This is the front and top skin of a machine's right-hand column, which also holds the controls. x runs right from the column's inner side, y back from its front, z up from the floor.

- Column: 225 mm wide, 680 deep, from a counter at z 600 to z 1250. The side sheets stand upright to z 900, then lean back 19°.
- Controls: a touch screen (glass 167 × 249 mm, body 138 × 226, M4 studs at ±77 and ±100); a guarded stop button (guard 58 mm across), a selector and a push button, all for 22 mm panel holes; a 22 mm lamp; a 54 mm speaker.
- A slide on top: M4 screws at x 134 and 178, y 340 and 605, carrying 12 kg.
- Cable grommets on top: 22 × 12 mm at (97, 380), 9 × 20 at (156, 277).
- Behind y 628 the 1.5 mm inner side wall rises past the top.
- Splashes and daily wiping; 400 a year.

Wiping and splashes argue for one skin without joints, so top, slope and front are a single sheet of 1.5 mm 304 with two bends, 71° at the top edge and 19° at z 900. All openings are laser-cut in the flat.

The slope is 350 / cos 19° = 370 mm long. The screen's middle lies 154 mm up it, so its glass ends at 278 mm. The three buttons stand in a row at 327 mm, 60 mm apart, which leaves about 20 mm between glass and stop guard. The screen's cut-out is 139 × 227 mm: half a millimetre of play round the body, and at least 11 mm of glass over the edge to seal on. Buttons and lamp get 22.3 mm holes.

The lamp and the speaker go on the upright front below. The speaker sounds through 49 holes of 2.8 mm, small enough to keep fingers and most splashes out. A notch at the rear inner edge lets the side wall pass.

CAD program (build123d, mm):

```python
"""Console. x runs from the machine's left side, so the column's inner side is at x 775; y runs back from the column's front, z up from the floor."""

import math
from functools import cache
from build123d import *

WIDTH, DEPTH = 1000, 680
SKIN = 1.5
COUNTER_Z = 600
TOP_Z = 1250
BAY_RIGHT = 775
SPLASH_Y = 628
CREASE_Z, CONSOLE_LEAN = 900, 19
CONSOLE_TOP_Y = (TOP_Z - CREASE_Z) * math.tan(math.radians(CONSOLE_LEAN))
CONSOLE_LINE = [(DEPTH, TOP_Z), (CONSOLE_TOP_Y, TOP_Z), (0, CREASE_Z), (0, COUNTER_Z)]
SCREEN_BODY = (138, 226)
SCREEN_AT = (886, 154)
SCREEN_STUDS = [(x, y) for x in (-77, 77) for y in (-100, 100)]
BUTTON_X, BUTTON_UP, BUTTON_HOLE = (827, 887, 947), 327, 22.3  # IEC 60947 22 mm panel holes
LAMP_AT, SPEAKER_AT, GRILLE_PITCH = (946, 849), (826, 849), 5
TIP_X = {"Left": 152, "Right": 814}
SHUTTLE = {"Left": 157, "Right": 215}  # stroke of the slide on each column
TRAY_OUT = {"Left": 174, "Right": 196}
TRAY_IN = 38
TABLE_Y = {"Left": 382, "Right": 575}
TABLE_L = 100
LOOP_X = 58
LOOP_PORT_Y = {"Left": 270, "Right": 380}
LOOP_SLOT = (22, 12)
SLIDE_SLOT = (9, 20)
CUT = Mode.SUBTRACT
OUTWARD = {"Left": -1, "Right": 1}


def cos(a):
    return math.cos(math.radians(a))


def sin(a):
    return math.sin(math.radians(a))


def tan(a):
    return math.tan(math.radians(a))


def rect(u0, u1, v0, v1, r=0):
    return [(u0, v0, r), (u1, v0, r), (u1, v1, r), (u0, v1, r)]


def centred(w, h, r=0, u=0, v=0):
    return rect(u - w / 2, u + w / 2, v - h / 2, v + h / 2, r)


def spot(on, u, v, level):
    """A point of a sketch. on: a plane, or the axis that the sketch is square to: "X" (y, z), "Y" (x, z), "Z" (x, y)."""
    if isinstance(on, Plane):
        return on.from_local_coords((u, v, level))
    return Vector({"X": (level, u, v), "Y": (u, level, v), "Z": (u, v, level)}[on])


def outline(on, points, level=0):
    """A closed sketch through corners (u, v); a third number rounds that corner."""
    corners = [spot(on, p[0], p[1], level) for p in points]
    runs = []
    for k, c in enumerate(corners):
        r = points[k][2] if len(points[k]) > 2 else 0
        back, ahead = (corners[k - 1] - c).normalized(), (corners[(k + 1) % len(corners)] - c).normalized()
        half = back.get_angle(ahead) / 2
        runs.append((c + back * (r / tan(half)), c + (back + ahead).normalized() * (r / sin(half) - r), c + ahead * (r / tan(half))) if r else (c, None, c))
    edges = []
    for k, (start, middle, end) in enumerate(runs):
        if middle is not None:
            edges.append(Edge.make_three_point_arc(start, middle, end))
        if (runs[(k + 1) % len(runs)][0] - end).length > 1e-6:
            edges.append(Edge.make_line(end, runs[(k + 1) % len(runs)][0]))
    return Face(Wire(edges))


def along(on):
    return spot(on, 0, 0, 1) - spot(on, 0, 0, 0)


def slab(on, points, a, b, mode=Mode.ADD):
    """Extrudes an outline from level a to level b."""
    extrude(outline(on, points, min(a, b)), abs(b - a), dir=along(on), mode=mode)


def block(x0, x1, y0, y1, z0, z1, mode=Mode.ADD):
    slab("Z", rect(x0, x1, y0, y1), z0, z1, mode)


def rods(on, d, points, a, b, mode=Mode.ADD):
    """Extrudes circles from level a to level b."""
    circles = [Face(Wire.make_circle(d / 2, Plane(spot(on, u, v, min(a, b)), z_dir=along(on)))) for u, v in points]
    extrude(circles, abs(b - a), dir=along(on), mode=mode)


def holes(on, d, points, a, b):
    rods(on, d, points, a, b, CUT)


def slots(on, w, h, points, a, b):
    """Round-ended slots, w by h."""
    extrude([outline(on, centred(w, h, min(w, h) / 2, u, v), min(a, b)) for u, v in points], abs(b - a), dir=along(on), mode=CUT)


def faces_of(line, t):
    """Both faces of a sheet that lies to the left of a line, with their bend radii. A third number is a bend's inner radius, else t."""
    ways = [(Vector(*b[:2]) - Vector(*a[:2])).normalized() for a, b in zip(line, line[1:])]
    near, far = [], []
    for k, p in enumerate(line):
        a, b = ways[max(k - 1, 0)], ways[min(k, len(ways) - 1)]
        shift = Vector(-a.Y - b.Y, a.X + b.X) * (t / (1 + a.dot(b)))
        r, turn = p[2] if len(p) > 2 else t, a.cross(b).Z
        radii = (0, 0) if abs(turn) < 1e-9 else (r + t, r) if turn > 0 else (r, r + t)
        near.append((p[0], p[1], radii[0]))
        far.append((p[0] + shift.X, p[1] + shift.Y, radii[1]))
    return near, far


def strip(line, t):
    near, far = faces_of(line, t)
    return near + far[::-1]


def folded(on, line, t, a, b):
    """A bent sheet of this section, from level a to level b."""
    slab(on, strip(line, t), a, b)


CONSOLE = Plane((0, 0, CREASE_Z), (1, 0, 0), (0, -cos(CONSOLE_LEAN), sin(CONSOLE_LEAN)))


def table_x(side):
    return TIP_X[side] + OUTWARD[side] * (TRAY_IN + TRAY_OUT[side]) / 2


def slide_feet(side):
    return [(x, y) for x in (-22, 22) for y in (-SHUTTLE[side] - 20, 30)]


def loop_port(side):
    """Where a carriage's cable leaves the column top."""
    return TIP_X[side] + OUTWARD[side] * LOOP_X, LOOP_PORT_Y[side]


def slide_port(side):
    """Where a slide's motor is plugged in from below."""
    return table_x(side), TABLE_Y[side] - SHUTTLE[side] - TABLE_L / 2 - 33


def column_top_holes(side):
    holes("Z", 4.5, [(table_x(side) + x, TABLE_Y[side] + y) for x, y in slide_feet(side)], TOP_Z - SKIN, TOP_Z)
    slots("Z", *LOOP_SLOT, [loop_port(side)], TOP_Z - SKIN, TOP_Z)
    slots("Z", *SLIDE_SLOT, [slide_port(side)], TOP_Z - SKIN, TOP_Z)


@cache
def make_console():
    grille = [(SPEAKER_AT[0] + GRILLE_PITCH * i, SPEAKER_AT[1] + GRILLE_PITCH * j) for i in range(-4, 5) for j in range(-4, 5) if i * i + j * j <= 16]
    with BuildPart() as p:
        folded("X", CONSOLE_LINE, SKIN, BAY_RIGHT, WIDTH)
        block(BAY_RIGHT, BAY_RIGHT + SKIN, SPLASH_Y, DEPTH, TOP_Z - SKIN, TOP_Z, CUT)
        slab(CONSOLE, centred(SCREEN_BODY[0] + 1, SCREEN_BODY[1] + 1, 3, *SCREEN_AT), -SKIN, 0, CUT)
        holes(CONSOLE, 4.5, [(SCREEN_AT[0] + x, SCREEN_AT[1] + y) for x, y in SCREEN_STUDS], -SKIN, 0)
        holes(CONSOLE, BUTTON_HOLE, [(x, BUTTON_UP) for x in BUTTON_X], -SKIN, 0)
        holes("Y", BUTTON_HOLE, [LAMP_AT], 0, SKIN)
        holes("Y", 2.8, grille, 0, SKIN)
        column_top_holes("Right")
    return p.part


result = make_console()
```
